Each gauge tube passes seven conductors through its metal end plate, and each needs an insulating, vacuum-tight bushing: 21,000 a year. The plate is Kovar, 3 mm thick, earthed, with a Ø4 hole; its outer face is the datum. The conductor is a Ø1.2 Kovar wire on the hole's axis. Its outer end stands 6 mm proud, or only 3 mm at one of the seven places, and most get a soldered lead. Neighbouring axes come as close as 5.87 mm. Inside, an earthed metal disc begins 6.7 mm below the datum.

The bushing must seal to plate and wire. It holds 225 V DC, and leakage must stay small beside a signal of 3 nA. One bar presses from outside.

Glass can be fused straight to Kovar, but a brazed ceramic is stronger, and its shoulder can set its height. The brazing heat and the nanoampere leakage both point to alumina, which also shrinks much like Kovar. At this number it is pressed and fired, so the shape is a plain shouldered bush with no undercut.

The shank is Ø3.9, ground after firing, which gives a 0.05 mm braze gap a side in the plate. The Ø1.3 bore stays as fired and gives the wire the same nominal gap. Silver-copper filler does not wet bare alumina, so the bore and the 3 mm of shank inside the plate must be metallised before brazing. A coat of about 0.02 mm leaves 0.03 mm a side for the filler. The head, the free end of the shank and both end faces stay bare, or the coat would short the wire to the plate.

A Ø5 × 2.5 head rests on the outer face. It sets the height in the furnace, and air pressure pushes it on, not out. Two neighbouring heads still clear each other by 0.87 mm, and the short conductor ends 0.5 mm above its head.

The shank is 5.5 mm long, so 2.5 mm stands free below the plate and lengthens the leakage path, while 1.2 mm remains to the disc. The outer edges at both ends have 0.3 mm chamfers against chipping.

The model, in build123d:

```python
"""Insulator."""

from build123d import *

EDGE = 0.3  # edge break and lead-in
PIN_D, BRAZE_PLAY = 1.2, 0.1  # room for metallising and filler
BUSH_D, BUSH_L, BUSH_HEAD_D, BUSH_HEAD_H = 4, 5.5, 5, 2.5
UP = (Align.CENTER, Align.CENTER, Align.MIN)
DOWN = (Align.CENTER, Align.CENTER, Align.MAX)


def rim(part, d, z):
    """The circular edge of that diameter at that height."""
    return [e for e in part.edges().filter_by(GeomType.CIRCLE)
            if abs(e.radius - d / 2) < 0.01 and abs(e.arc_center.Z - z) < 0.01]


grinding = 0

shank = BUSH_D - BRAZE_PLAY + grinding
with BuildPart() as insulator:
    Cylinder(BUSH_HEAD_D / 2, BUSH_HEAD_H, align=UP)
    Cylinder(shank / 2, BUSH_L, align=DOWN)
    Hole((PIN_D + BRAZE_PLAY) / 2)
    chamfer(rim(insulator, BUSH_HEAD_D, BUSH_HEAD_H), EDGE)
    chamfer(rim(insulator, shank, -BUSH_L), EDGE + grinding / 2)

result = insulator.part
```
